On a telescopic lopper handle, a housing at the outer tube's mouth carries the length lock.

Datum: the tube's axis, with x = 0 at the button's hinge and x forward; mm.

- Outer tube: oval 34 x 23, ending at x = 34.3. Inner tube: 29 x 17, sliding out in front.
- Bearing flange, 1.2 thick, at the outer tube's mouth; the housing must hold it in against 500 N.
- Button: 58 x 18.4, arched top 21.7 high. It rests at height 13.2 and rocks 8° on a 2.5 x 26 pin at height 16.3; its rear dips to 11.8.
- Lock pin: 6 diameter, upright at x = 19.
- Spring: 7.2 diameter, standing on the tube at x = -13.
- Two 5 x 6 drive rivets from below, at x = 19 and -12, ending 9.3 from the axis.
- Gloved hands, rain, -10 to 40 °C.
- 100,000 a year.

The housing combines a pocket, a hinge and an end stop, so it is moulded in one piece, in PA6-GF30 for stiffness.

The body is a 40 x 29 mm oval, 79 mm long, with walls 2.9 mm thick in front, which the bore's draft thins to 2.2 mm at the rear. Six ribs in its bore are pressed flat by 0.15 mm on the tube and take up its scatter. The rivets carry the pull: 500/(2 x 5 x 3.4) = 15 MPa on the plastic. Flat pads under their heads give them a seat. In front, a 4 mm lip holds the bearing flange and lets the inner tube pass with 0.2 mm all round.

A hump 21 mm high surrounds the button with 0.6 mm of gap. Its floor, at 13.2 mm, stops the button both ways and is cut deeper behind for the dipping rear. A 6.3 mm hole guides the lock pin. Channels from both ends core out the hump's ends. Along both sides of the pocket, at its floor's edges, the plastic is still nearly 5 mm thick and may sink.

The model, in CadQuery:

```python
"""Sleeve."""

import cadquery as cq
from math import cos, radians, sin, tan

INNER = (29, 17)
OUTER = (34, 23)
DRAFT, SLIDE_PLAY = 0.5, 0.2
CRUSH = 0.15
RIB_GAP, LEAD_IN = 0.1, 4  # the wall between the ribs stays clear of the tube
SLEEVE = (40, 29)
SLEEVE_L = 79
LIP = 4
HUMP_HALF, HUMP_BOW = 10.8, 240
HUMP_H, HUMP_R, POCKET_FLOOR, CHANNEL_ROOF = 21, 145, 13.2, 14
BUTTON = (58, 18.4)
BUTTON_GAP = 0.6
HINGE_D = 2.5
BUTTON_HEEL = -19
HINGE_Z = 16.3
LOCK_D = 6
LOCK_X = 19
PUSH_X = -13
PUSH_D = 7.2
DRIVE_D, DRIVE_L, DRIVE_CLEAR, DRIVE_X = 5, 6, 0.8, (LOCK_X, -12)  # the sleeve's rivets, which end clear of the inner tube
DRIVE_Z = -INNER[1] / 2 - DRIVE_CLEAR - DRIVE_L


def oval(size, start, end, grown=0, taper=0):
    """An oval bar along x, grown all round, which widens from start to end by its taper."""
    bar = cq.Workplane("YZ", origin=(start, 0, 0)).ellipse(size[0] / 2 + grown, size[1] / 2 + grown)
    if not taper:
        return bar.extrude(end - start)
    more = grown + abs(end - start) * tan(radians(taper))
    return bar.workplane(offset=end - start).ellipse(size[0] / 2 + more, size[1] / 2 + more).loft()


def cross_hole(x, z, d):
    """A hole along y."""
    return cq.Workplane("XZ", origin=(x, 0, z)).circle(d / 2).extrude(1.5 * SLEEVE[0], both=True)


def round_oval(size, angles, out):
    """Points round an oval, which stand so far outside it."""
    a, b = size[0] / 2, size[1] / 2
    points = []
    for angle in angles:
        x, y = cos(radians(angle)), sin(radians(angle))
        point = cq.Vector(a * x, b * y) + cq.Vector(b * x, a * y).normalized() * out
        points.append((point.x, point.y))
    return points


def crush_ribs(size, floor, mouth, angles, radius=1.7, crush=CRUSH):
    """Round ribs along a drafted socket, which grip an oval tube of that size and lead it in at the mouth."""
    way = 1 if mouth > floor else -1
    return (
        cq.Workplane("YZ", origin=(floor, 0, 0))
        .pushPoints(round_oval(size, angles, radius - crush))
        .circle(radius)
        .extrude(mouth - floor)
        .cut(oval(size, mouth - way * LEAD_IN, mouth + way, -2 * CRUSH, 12))
    )


def arch(height):
    """All that lies under the arched top of the sleeve's hump, raised to that height."""
    return cq.Workplane("XZ", origin=(0, 0, height - HUMP_R)).circle(HUMP_R).extrude(SLEEVE[0] / 2, both=True)


def sleeve_bore():
    """Ribs centre the outer tube all along it; the two lowest bear the thrust when the rivets are driven."""
    floor, mouth = SLEEVE_L / 2 - LIP, -SLEEVE_L / 2
    ribs = crush_ribs(OUTER, floor, mouth + 1, (0, 50, 130, 180, 255, 285))
    return oval(OUTER, floor, mouth - 1, RIB_GAP, DRAFT).cut(ribs)


def sleeve_channels(end):
    """Two channels over the bore, from the rear (-1) or front (1) end, that core out the hump"""
    width, height = 8.2, 10
    profile = cq.Sketch().push([(-5.1, 0), (5.1, 0)]).rect(width, height).reset().vertices().fillet(1)
    inward = cq.Plane(origin=(end * SLEEVE_L / 2, 0, CHANNEL_ROOF - height / 2), xDir=(0, 1, 0), normal=(-end, 0, 0))
    button_wall = cq.Workplane("XY").slot2D(*(v + 2 * BUTTON_GAP + 3.4 for v in BUTTON)).extrude(HUMP_H)
    return cq.Workplane(inward).placeSketch(profile).extrude(11, taper=1).cut(button_wall)


half, narrow = SLEEVE_L / 2, HUMP_HALF
end = half + 5
hump = (
    cq.Workplane("XY", origin=(0, 0, 8))
    .moveTo(-end, narrow)
    .radiusArc((end, narrow), HUMP_BOW)
    .lineTo(end, -narrow)
    .radiusArc((-end, -narrow), HUMP_BOW)
    .close()
    .extrude(HUMP_H - 7, taper=13)
    .intersect(arch(HUMP_H))
)
hump = hump.faces(">Z").edges("<Y or >Y").fillet(1.2)
hump = hump.intersect(cq.Workplane("XY").box(SLEEVE_L, 60, 60))
for side in ("<X", ">X"):
    hump = hump.faces(side).edges("not <Z").fillet(0.6)

rivets = cq.Workplane("XY", origin=(0, 0, DRIVE_Z)).pushPoints([(x, 0) for x in DRIVE_X])
sleeve = (
    oval(SLEEVE, -half, half)
    .edges("%ELLIPSE")
    .fillet(0.9)
    .union(hump)
    .union(rivets.circle(DRIVE_D + 0.5).extrude(3))
    .cut(sleeve_bore())
    .cut(sleeve_channels(-1))
    .cut(sleeve_channels(1))
    .cut(oval(INNER, 0, half + 1, SLIDE_PLAY))
)

pocket = (
    cq.Workplane("XY", origin=(0, 0, POCKET_FLOOR))
    .slot2D(*(v + 2 * BUTTON_GAP for v in BUTTON))
    .extrude(10, taper=-1)
)
sleeve = sleeve.cut(pocket)

# room for the button's rear, guide for the lock pin, seat for the spring
rear = (
    cq.Workplane("XY", origin=(0, 0, POCKET_FLOOR))
    .slot2D(*(v + BUTTON_GAP for v in BUTTON))
    .extrude(-6)
    .cut(
        cq.Workplane("XY", origin=(BUTTON_HEEL + 0.5, 0, POCKET_FLOOR))
        .rect(BUTTON[0], SLEEVE[0], centered=(False, True))
        .extrude(-6)
    )
)
sleeve = sleeve.cut(rear)
for x, size in ((LOCK_X, LOCK_D + 0.3), (PUSH_X, PUSH_D + 0.6)):
    sleeve = sleeve.cut(cq.Workplane("XY", origin=(x, 0, POCKET_FLOOR)).circle(size / 2).extrude(-6))

rivet_holes = (
    cq.Workplane("XY", origin=(0, 0, DRIVE_Z))
    .pushPoints([(x, 0) for x in DRIVE_X])
    .circle(DRIVE_D / 2)
    .extrude(DRIVE_L)
)
sleeve = sleeve.cut(rivet_holes).cut(cross_hole(0, HINGE_Z, HINGE_D))

result = sleeve
```
